Front half of the skin round a humanoid robot's forearm. It only has to bear touch. Origin at the wrist's centre: z up the forearm, y to the rear.

- Rear half: meets it at y = 0.8. Two 2.9 mm thread-forming screws, 9.5 mm long, come through 3 mm of it at x = ±32, z = 118.
- Wrist frame: outer faces at x = ±30, with M2.5 threads at y = −5.2, z = 32. Higher up it fills x = ±31.5.
- Wrist ears end at z = 16.5.
- Elbow cuff: turns ±90° inside the upper end, 71 mm across at z = 128 and 75 mm at z = 156.
- With the elbow fully bent and the forearm untwisted, the upper arm comes down to z = 140 at the front, and stays higher toward the sides. With the forearm twisted 90° either way, it comes down as far over one side.
- One shape for left and right arms; 100 a year.

A smooth double-curved skin at 100 a year doesn't pay for a mould, so it is sintered in PA12, then sanded and painted. A 2 mm wall is enough for touch.

The shell widens from 68 mm at the wrist to about 80 mm near the elbow, which leaves over 1 mm round the turning cuff. It starts at z = 17, just above the ears. The upper edge is level at z = 139. The shell is round there, so the fully bent upper arm clears it by 1 mm at any twist. A level cut is nearly square to the wall, so the edge doesn't run out to a feather.

An arc of 45 mm radius, lowest at z = 139 in front, would cover more of the cuff, but only suits an untwisted forearm: it rises to z = 165 at the sides, and at 90° one side stands about 25 mm too high for the fully bent upper arm and is struck by it. The level edge still overlaps the cuff by 11 mm, though it bares the cuff's screw holes at z = 156. The rear half's sides also rise to z = 165 and would be struck, so I ask its designer to cut that half level at z = 139 too.

Two 9 mm bosses with 2.3 mm pilots take the rear half's screws. Near the wrist, two sunk wells with 2 mm floors rest on the frame and hide the M2.5 heads. They lie just in front of the seam, so each stays whole in this half. The shape is symmetrical from side to side and fits both arms.

CAD program (CadQuery, mm):

```python
"""Forearm front."""

import math
import cadquery as cq

CLEARANCE = 2.9  # ISO 273 medium, M2.5
COUNTERBORE = 5.2
FORMING_PILOT, FORMING_LENGTH = 2.3, 9.5  # thread-forming screws for plastics
BOSS = 10

SLEEVE_SEAM = 0.8  # the arm shells part into front and rear halves
WRIST_FORK_X = (26, 30)
FORE_SEAM_SCREWS = [(-32, 118), (32, 118)]  # x, z
SEAM_GRIP = 3
FORE_LEG_SCREW = (WRIST_FORK_X[1] + 2, SLEEVE_SEAM - 6, 32)  # front half to the fork's legs
LEG_GRIP, LEG_SINK = 2, 6
FOREARM_ROWS = [(17, -34, 34, -36, 36, 2.9, 0), (70, -37, 37, -38, 38, 2.5, 0), (125, -39, 39, -39, 39, 2, 0), (160, -41, 41, -41, 41, 2, 0), (182, -42, 42, -42, 42, 2, 0)]
FOREARM_TOP = 139  # z of the level upper edge, which the fully bent upper arm clears at any twist


def section(z, x0, x1, y0, y1, n, mid):
    """The skin's outline at height z, as a rear and a front curve. n: 2 an ellipse, 6 nearly square."""
    x, half, edges = (x0 + x1) / 2, (x1 - x0) / 2, []
    for deep in (y1 - mid, y0 - mid):
        turns = [k * math.pi / 120 for k in range(121)]
        fine = [(x + half * math.copysign(abs(math.cos(t)) ** (2 / n), math.cos(t)), mid + deep * round(math.sin(t), 12) ** (2 / n), z) for t in turns]
        run = [0]
        for a, b in zip(fine, fine[1:]):
            run.append(run[-1] + math.dist(a, b))
        points = [fine[0]]
        for k in range(1, 12):
            s = run[-1] * k / 12
            i = max(j for j, length in enumerate(run) if length <= s)
            t = (s - run[i]) / (run[i + 1] - run[i])
            points.append(tuple(a + (b - a) * t for a, b in zip(fine[i], fine[i + 1])))
        points.append(fine[-1])
        ways = [cq.Vector(0, math.copysign(run[-1] / 12, way * deep), 0) for way in (1, -1)]
        edges.append(cq.Edge.makeSpline([cq.Vector(*p) for p in points], tangents=ways, parameters=list(range(13)), scale=False))
    return cq.Wire.assembleEdges(edges)


def even(rows):
    """Rows at even steps, on curves that pass through the given ones and never overshoot them."""
    steps = [math.hypot(b[0] - a[0], max(abs(v - u) for u, v in zip(a[1:5], b[1:5]))) for a, b in zip(rows, rows[1:])]
    rates = [[(v - u) / h for u, v in zip(a, b)] for a, b, h in zip(rows, rows[1:], steps)]
    slopes = [rates[0], *([2 * p * q / (p + q) if p * q > 0 else 0 for p, q in zip(a, b)] for a, b in zip(rates, rates[1:])), rates[-1]]
    out, count = [], min(max(round(sum(steps) / 15), 9), 24)
    for i in range(count):
        s, k = i * sum(steps) / (count - 1), 0
        while k < len(steps) - 1 and s > steps[k]:
            s, k = s - steps[k], k + 1
        t, h = s / steps[k], steps[k]
        out.append([(1 + 2 * t) * (1 - t) ** 2 * a + t * (1 - t) ** 2 * h * p + t * t * (3 - 2 * t) * b + t * t * (t - 1) * h * q for a, b, p, q in zip(rows[k], rows[k + 1], slopes[k], slopes[k + 1])])
    return out


def inside(rows, wall):
    """The rows of the room within a wall. It runs 1 past the open ends."""
    out = []
    for k, r in enumerate(rows):
        a, b = rows[max(k - 1, 0)], rows[min(k + 1, len(rows) - 1)]
        flare = [(b[i] - a[i]) / (b[0] - a[0]) * (-1) ** i for i in range(1, 5)]
        rise = wall * math.sin(math.atan(sum(flare) / 4))
        if k in (0, len(rows) - 1):
            rise = 1 if k else -1
        out.append((r[0] + rise, *(r[i] - (wall * math.hypot(1, f) - f * rise) * (-1) ** i for i, f in zip(range(1, 5), flare)), *r[5:]))
    return out


def skin(rows, wall=0):
    """A smooth solid through rows, or with a wall the room inside it."""
    rows = inside(rows, wall) if wall else rows
    return cq.Workplane(obj=cq.Solid.makeLoft([section(*r) for r in even(rows)]))


def make_forearm_front():
    # one half, up to the level edge
    half = cq.Workplane("XY").box(200, 80 + SLEEVE_SEAM, 2 * FOREARM_TOP, centered=(True, False, True)).translate((0, -80, 0))
    shell = skin(FOREARM_ROWS).cut(skin(FOREARM_ROWS, 2)).intersect(half)
    body = skin(FOREARM_ROWS, 1)  # bosses and wells end in the middle of the shell's wall

    # Posts that carry the seam screws' threads out to the shell
    seam = cq.Workplane("XZ", origin=(0, SLEEVE_SEAM, 0))
    posts = seam.pushPoints(FORE_SEAM_SCREWS).circle((BOSS - 1) / 2).extrude(80)
    pilots = (
        seam.workplane(offset=-1)
        .pushPoints(FORE_SEAM_SCREWS)
        .circle(FORMING_PILOT / 2)
        .extrude(FORMING_LENGTH + 1.5 - SEAM_GRIP + 1)
    )

    # Sunk screw wells from the shell down to the frame
    leg = cq.Workplane("YZ", origin=FORE_LEG_SCREW)
    wells = leg.workplane(offset=-LEG_GRIP).circle((BOSS + 1) / 2).extrude(LEG_GRIP + LEG_SINK)
    bores = (
        leg.circle(COUNTERBORE / 2)
        .extrude(LEG_SINK)
        .union(leg.workplane(offset=-LEG_GRIP - 0.5).circle(CLEARANCE / 2).extrude(LEG_GRIP + 1))
    )

    part = shell.union(posts.intersect(body)).cut(pilots)
    for well, bore in ((wells, bores), (wells.mirror("YZ"), bores.mirror("YZ"))):
        part = part.union(well.intersect(body)).cut(bore)
    return part


result = make_forearm_front()
```
